- Joins a screw-in castor to the open lower end of a cleaning trolley's tube leg, and keeps a loose plastic bumper ring between them.
- Datum: the top face of the castor's 17 mm hexagon, heights upward.
- Castor: M10 x 25 stem, standing up from the datum. It must tighten against metal, not against the bumper.
- Bumper: from 0 to 8 mm, bore 15.6 mm. It rests on the hexagon and may turn, but must not ride up the leg.
- Leg: steel tube 20 x 1.2, bore 17.6 mm, ending at 12.5 mm. The joint is permanent.
- Load: 300 N upward from a wheel that trails 30 mm off the stem's axis.
- Wet floors and detergent.
- 20,000 a year.

The castor must clamp on steel while the bumper stays loose, so the insert has a nose that passes through the bumper. The nose is 15 mm across and 8.5 long, which leaves the 8 mm bumper 0.5 mm of play.

Above it a 20 mm flange, 4 thick, keeps the bumper from riding up and gives the leg's end a flush edge to weld to. A 17.2 mm spigot goes 10.5 mm into the 17.6 mm bore and centres the insert for welding. Its chamfer leads it in.

The M10 thread runs through all 23 mm, so the 25 mm stem engages along the whole insert. The trailing wheel bends the nose with 300 N x 30 mm = 9 Nm. On 266 mm³ that is 34 MPa, easy for S235.

At 20,000 a year it is turned, drilled, tapped and parted off from 20 mm bar in one chucking; the flange keeps the bar's diameter. It is chromed after welding, with the thread masked.

The part in CadQuery (millimetres):

```python
"""Leg insert. Its nose passes through the bumper, so that the castor is tightened steel on steel."""

import cadquery as cq

TUBE = 20
STEM = 10
INSERT_NOSE, INSERT_NOSE_LONG, INSERT_FLANGE, INSERT_SPIGOT, INSERT_LONG = 15, 8.5, 4, 17.2, 23

insert = (
    cq.Workplane("XY")
    .circle(INSERT_NOSE / 2)
    .extrude(INSERT_NOSE_LONG)
    .faces(">Z")
    .workplane()
    .circle(TUBE / 2)
    .extrude(INSERT_FLANGE)
    .faces(">Z")
    .workplane()
    .circle(INSERT_SPIGOT / 2)
    .extrude(INSERT_LONG - INSERT_NOSE_LONG - INSERT_FLANGE)
    .faces(">Z")
    .edges()
    .chamfer(1)
    .faces(">Z")
    .workplane()
    .hole(STEM)
)

result = insert
```
